- Links an arm's first two joints, J1 and J2, whose axes cross at right angles. Peak 28 N m at either.
- Datum: that crossing; x along J1 away from the body, z along J2.
- J1's output face: x −43, 35 across, six M3 on 27, two 4 mm dowels, lead through its centre.
- J1's fixed foot ends at x −41. A lug on it, 9 long round the axis, 6 wide and 4 high at radius 28.5, stands toward +z at J1's zero and must stop J1 just past −180° and +120° about x.
- The body's panel, x −36 to −33, has a 92 mm hole round J1, in which this link turns.
- J2's actuator: 56 across, 54 long, front face at z −31, four M3 on 38 at its rear; plugs enter its side toward J1.
- Opposite: a 17 x 26 x 5 bearing, outer face at z 32.
- The next link's fork spans z ±33 and closes 37 ahead.
- 200 a year.

Two bores at right angles must hold their places under 28 N m, so the link is milled from one block and anodised.

A 62 mm drum takes J2's actuator in a close 56.03 mm bore, which centres it on the bearing seat above. The 3 mm walls are 63 mm high: 28,000 / (2 x 3 x 63² / 6) = 7 MPa. The drum's 31 mm radius clears the fork's closed end.

J1's screws lie behind the drum, so a 40 mm opening runs through it from the front. They are tightened before J2's actuator goes in.

Behind the drum an 84 mm disc covers the foot with 1 mm of gap, and turns in the panel's hole with 4 mm all round. A groove 3.5 mm deep in its back takes the lug, with 0.3 mm of play each side. The groove's ends stop J1 2.6° past its range. A slot in the drum's rim lets J2's plugs slide in with the actuator.

The model, in FreeCAD:

```python
"""Shoulder."""

import math
import FreeCAD as App
import Part
from FreeCAD import Vector

WIDE_BUSH_HOLE = 13
SHOULDER = 113
ACT_D = 56
ACT_LONG = 54
OUT_D = 35
OUT_H = 2
REAR_PCD = 38
OUT_PCD = 27
DRUM_BORE = ACT_D + 0.03
DOWEL_D = 4
LEAD_IN = 0.5
FOOT_SEAT = 68
J1_RANGE, J1_OVERRUN = (-180, 120), 2  # a lug on the foot runs in a groove behind the shoulder's disc, whose ends stop J1 just past its range
J1_LUG_R = 28.5
J1_LUG_ARC = (87, 93)
J1_LUG_W = 6
J1_LUG_PLAY = 0.3
J1_GROOVE_DEEP = 3.5
DRUM_D = 62
FORK_GAP = 33
DRUM_RIM, DRUM_TOP = OUT_H - FORK_GAP, FORK_GAP - 1
DISC_D, DISC_FACE, DISC_T = 84, -34, 6
IDLER = (17, 26, 5)  # bearing 6803
IDLER_SEAT = IDLER[1] - 0.02  # N7
BLEND = 8.5  # inside corners that a 16 mm cutter leaves
CLEAR = {2: 2.4, 2.5: 2.9, 3: 3.4, 4: 4.5, 5: 5.5, 6: 6.6, 8: 9}  # ISO 273
CAP_HEAD = {2: 3.8, 2.5: 4.5, 3: 5.5, 4: 7, 5: 8.5, 6: 10, 8: 13}  # ISO 4762
UP = Vector(0, 0, 1)
DOWN = Vector(0, 0, -1)
FORE = Vector(1, 0, 0)
AFT = Vector(-1, 0, 0)


def sin(degrees):
    return math.sin(math.radians(degrees))


def cos(degrees):
    return math.cos(math.radians(degrees))


def line(a, b):
    return Part.LineSegment(a, b).toShape()


def arc(a, b, c):
    return Part.Arc(a, b, c).toShape()


def disc(x, d, length):
    """A cylinder along x, from x toward +x."""
    return Part.makeCylinder(d / 2, length, Vector(x, 0, 0), FORE)


def arc_slot(x, r, start, end, width, depth):
    """A slot with round ends along an arc about the x axis, from x toward +x."""
    def at(radius, angle, along=0):
        return Vector(x, radius * cos(angle) - along * sin(angle), radius * sin(angle) + along * cos(angle))

    w, middle = width / 2, (start + end) / 2
    wire = Part.Wire([
        arc(at(r + w, start), at(r + w, middle), at(r + w, end)),
        arc(at(r + w, end), at(r, end, w), at(r - w, end)),
        arc(at(r - w, end), at(r - w, middle), at(r - w, start)),
        arc(at(r - w, start), at(r, start, -w), at(r + w, start)),
    ])
    return Part.Face(wire).extrude(FORE * depth)


def blended(z, half, d, r):
    """The disc's front, the neck and the drum as one outline, rounded where they meet."""
    x_drum = -math.sqrt((d / 2 + r) ** 2 - (half + r) ** 2)
    turn = (90 + math.degrees(math.atan2(half + r, -x_drum))) / 2
    k = d / 2 / (d / 2 + r)

    def flank(side):
        """The points on one side, from the disc to the drum."""
        return [Vector(x, side * y, z) for x, y in [
            (DISC_FACE - 1, DISC_D),
            (DISC_FACE, DISC_D),
            (DISC_FACE, half + r),
            (DISC_FACE + r - r * cos(45), half + r - r * sin(45)),
            (DISC_FACE + r, half),
            (x_drum, half),
            (x_drum + r * cos(turn), half + r - r * sin(turn)),
            (x_drum * k, (half + r) * k),
        ]]

    a, b = flank(-1), flank(1)
    return Part.Face(Part.Wire([
        line(a[0], a[1]),
        line(a[1], a[2]),
        arc(a[2], a[3], a[4]),
        line(a[4], a[5]),
        arc(a[5], a[6], a[7]),
        arc(a[7], Vector(d / 2, 0, z), b[7]),
        arc(b[7], b[6], b[5]),
        line(b[5], b[4]),
        arc(b[4], b[3], b[2]),
        line(b[2], b[1]),
        line(b[1], b[0]),
        line(b[0], a[0]),
    ]))


def circle(pcd, count, start=0, at=(0, 0)):
    return [(at[0] + pcd / 2 * cos(start + 360 * k / count), at[1] + pcd / 2 * sin(start + 360 * k / count)) for k in range(count)]


def drill(places, way, d, depth):
    """Plain holes; one at a screw's own diameter is tapped, one at a dowel's is reamed."""
    return [Part.makeCylinder(d / 2, depth, p, way) for p in places]


def counterbore(places, way, screw, depth, head):
    return drill(places, way, CLEAR[screw], depth) + drill(places, way, math.ceil(CAP_HEAD[screw] * 2 + 0.9) / 2, head)


def pilot_bore(place, way, d, depth):
    """A locating bore with its lead-in."""
    return drill([place], way, d, depth) + [Part.makeCone(d / 2 + LEAD_IN, d / 2, LEAD_IN, place, way)]


OUT_BOLTS = circle(OUT_PCD, 6, 30)
OUT_DOWELS = circle(OUT_PCD, 2, 60)
REAR_BOLTS = circle(REAR_PCD, 4, 45)
DRUM_SEAT = DRUM_RIM + ACT_LONG
J1_AT = FOOT_SEAT - SHOULDER  # J1's front face, from J2


def drum_features():
    """Bore for a long actuator, its four screws and the idler bearing's seat."""
    top = Vector(0, 0, DRUM_TOP)
    return (
        pilot_bore(Vector(0, 0, DRUM_RIM), UP, DRUM_BORE, ACT_LONG)
        + pilot_bore(top, DOWN, IDLER_SEAT, IDLER[2])
        + drill([top], DOWN, 23, DRUM_TOP - DRUM_SEAT)
        + counterbore([Vector(x, y, DRUM_TOP) for x, y in REAR_BOLTS], DOWN, 3, DRUM_TOP - DRUM_SEAT, 4)
    )


SHOULDER_FLOOR, SHOULDER_HALF, SHOULDER_TRIM = -36, 27, DISC_FACE + BLEND

back = FOOT_SEAT + OUT_H - SHOULDER
groove = (J1_LUG_ARC[0] - J1_RANGE[1] - J1_OVERRUN, J1_LUG_ARC[1] - J1_RANGE[0] + J1_OVERRUN)

shoulder = blended(DRUM_RIM, SHOULDER_HALF, DRUM_D, BLEND).extrude(UP * (DRUM_TOP - DRUM_RIM))
trim_start = SHOULDER_TRIM - DISC_D
shoulder = shoulder.cut(disc(trim_start, 3 * DISC_D, DISC_D).cut(disc(trim_start, DISC_D, DISC_D)))
shoulder = shoulder.fuse(disc(DISC_FACE - DISC_T, DISC_D, DISC_T)).removeSplitter()
shoulder = shoulder.fuse(disc(back, OUT_D, DISC_FACE - back)).removeSplitter()

cuts = [arc_slot(DISC_FACE - DISC_T, J1_LUG_R, *groove, J1_LUG_W + 2 * J1_LUG_PLAY, J1_GROOVE_DEEP)]  # for the foot's lug
cuts += drum_features()
cuts.append(disc(SHOULDER_FLOOR, 40, 80))  # reaches J1's screws
cuts += drill([Vector(J1_AT + 10, y, z) for y, z in OUT_BOLTS], AFT, CLEAR[3], 10)
cuts += drill([Vector(J1_AT + 10, y, z) for y, z in OUT_DOWELS], AFT, DOWEL_D, 10)
cuts += drill([Vector(J1_AT + 10, 0, 0)], AFT, WIDE_BUSH_HOLE, 10)
plug = Part.makeBox(12, 17, 14, Vector(-32, -8.5, DRUM_RIM))
cuts.append(plug.makeFillet(3.2, [e for e in plug.Edges if e.BoundBox.ZLength > 13]))  # the plug slides in here

for tool in cuts:
    shoulder = shoulder.cut(tool)

result = shoulder.removeSplitter()
Part.show(result)
```
